- Soft link between a push key and the small switch under it; three to a unit, so 90,000 a year.
- Below: the switch's plunger, 3.5 mm across with a 0.2 mm chamfer. It clicks at 1.6 N and stops after 0.3 mm.
- Above: a plastic ridge 1.2 mm wide, its middle 0.4 mm off the plunger's axis, 2 mm from the plunger's tip at rest.
- The key goes on for another 0.5 mm after the plunger has stopped, then lands on a stop that may sag by 0.3 mm.
- Of a 50 N press, no more than about 20 N may reach the switch.
- The click must still be felt clearly.
- A gap about 4 mm wide surrounds it. Indoor use.

The piece must feel solid at 1.6 N and give way at 50 N. Rubber does both without a spring or a moving part. A disc cut from adhesive EPDM sheet costs little, and sticks straight onto the plunger.

It is 2 mm thick to fill the gap, and 3 mm across to lie within the plunger's flat of 3.1 mm and clear the surrounding gap by 0.5 mm a side. At the click it carries 1.6 / 7.1 = 0.23 MPa over its full face. The ridge presses harder on its own strip, so the feel of the click is to be tested.

After the plunger stops, the key squeezes it by 0.5 mm, a quarter of its thickness, before the stop takes over. With rubber of 60 Shore A, I estimate about 15 N at the switch under a full press, sag included. That is to be tested.

The part in build123d (millimetres):

```python
"""Key pad."""

from build123d import *

KEY_PAD_D, KEY_PAD_T = 3, 2  # rubber of 60 Shore A, which passes about 15 N of a 50 N press to the switch
ON_FLOOR = (Align.CENTER, Align.CENTER, Align.MIN)

with BuildPart() as pad:
    Cylinder(KEY_PAD_D / 2, KEY_PAD_T, align=ON_FLOOR)

result = pad.part
```
